This is the long member on each side of a wheelchair's front frame. Positions are ahead of the rear axle and above the floor.

Its inner side bolts flat to a side plate, by M8 screws at 105 and 225, height 84. A 40 × 40 mm cross beam is welded to each side at 620, centred at 84. A 20 mm rod crosses it at 520, height 84, and is bonded in. A bearing flange runs against its outer side, 25 mm from the plate. The deck rests on top at 104, held by 4.8 mm tapping screws at 315 and 385. A nose piece is welded to its front end at 712. Keep 55 mm above the floor.

The front wheel pushes up with 620 N at 620, doubled on a sill. We need 120 a year, one design for both sides.

The member is a cantilever from the screw at 225 to the wheel at 620. On a sill that is 1,240 N × 395 mm = 490 N m.

I saw it from 25 × 40 × 3 mm 6061-T6 box tube, 632 mm long. The width fills the space between plate and bearing flange, and the height matches the cross beams for welding. At the screw holes the section modulus is about 3,500 mm³, so the stress is 140 MPa against a yield of about 240. The welds, which soften the alloy, lie far forward, where the moment is small.

The M8 screws pass a 9 mm hole in the inner wall. A 15 mm hole in the outer wall lets the head in, so the screw clamps one wall and can't crush the tube. The rod's seat is 20.03 mm through both walls. Pilot holes of 3.8 mm take the deck screws; matching ones below take them on the other side, where the same part lies turned over.

The model, in build123d:

```python
"""Rail, as it lies on the left side.

y = 0 is the rear axle, and places ahead of it are negative; z = 0 is the tube's middle, 84 above the floor; x points out of the chair.
"""

from collections import namedtuple
from functools import cache
from build123d import *

TO_LEFT = (1, 0, 0)
TO_RIGHT = (-1, 0, 0)
CLEAR = {3: 3.4, 4: 4.5, 5: 5.5, 6: 6.6, 8: 9.0}  # ISO 273 medium
PILOT = {2.9: 2.3, 3.5: 2.8, 4.2: 3.3, 4.8: 3.8}  # for tapping screws
DRILL_POINT = 0.3  # of the diameter, at 118 degrees
Bore = namedtuple("Bore", "at along d depth tap tap_depth through ream", defaults=(None, None, False, False))


def plain(d, length, places, along, ream=False):
    """Holes drilled right through."""
    return [Bore(at, along, d, length, through=True, ream=ream) for at in places]


WHEELBASE = 620
COUPLING_RODS = [(-105, 84), (-225, 84)]
RAIL_W, RAIL_H, RAIL_WALL, RAIL_FROM, RAIL_TO = 25, 40, 3, -712, -80
SWING_Y, SWING_ROD_D = 100 - WHEELBASE, 20  # the rod that both swing arms turn on, bonded through the rails
RAIL_SEAT = plain(SWING_ROD_D + 0.03, RAIL_W, [(RAIL_W / 2, SWING_Y, 0)], TO_RIGHT, ream=True)
DECK_SCREWS = (-315, -385)
RAIL_HOLES = (plain(CLEAR[8], RAIL_WALL, [(-RAIL_W / 2, y, 0) for y, _ in COUPLING_RODS], TO_LEFT) + plain(15, RAIL_WALL, [(RAIL_W / 2, y, 0) for y, _ in COUPLING_RODS], TO_RIGHT)
              + [hole for way in (1, -1) for hole in plain(PILOT[4.8], RAIL_WALL, [(0, y, way * RAIL_H / 2) for y in DECK_SCREWS], (0, 0, -way))])  # the lower ones come out on top on the other side, where the rail lies turned over


def half_section(points):
    """A closed outline of (radius, z) points, to be revolved about z."""
    with BuildSketch(Plane.XZ) as section:
        with BuildLine():
            Polyline(*points, close=True)
        make_face()
    return section.sketch


def drill(holes):
    """Cuts drilled holes, blind ones with their point; a thread is plain, at its major diameter."""
    for hole in holes:
        r, top = hole.d / 2, (hole.tap or hole.d) / 2
        if hole.through:
            outline = [(0, -0.5), (top, -0.5), (top, hole.depth + 0.5), (0, hole.depth + 0.5)]
        else:
            thread = [(top, hole.tap_depth), (r, hole.tap_depth)] if hole.tap else []
            outline = [(0, -0.5), (top, -0.5), *thread, (r, hole.depth), (0, hole.depth + DRILL_POINT * hole.d)]
        place = Plane(hole.at, z_dir=hole.along).location
        revolve(place * half_section(outline), Axis(hole.at, hole.along), mode=Mode.SUBTRACT)


def box_tube(w, h, wall, plane, length):
    with BuildSketch(plane) as section:
        Rectangle(w, h)
        Rectangle(w - 2 * wall, h - 2 * wall, mode=Mode.SUBTRACT)
    extrude(section.sketch, amount=length)


@cache
def make_rail():
    with BuildPart() as rail:
        box_tube(RAIL_W, RAIL_H, RAIL_WALL, Plane.XZ.offset(-RAIL_TO), RAIL_TO - RAIL_FROM)
        drill(RAIL_HOLES + RAIL_SEAT)
    return rail.part


result = make_rail()
```
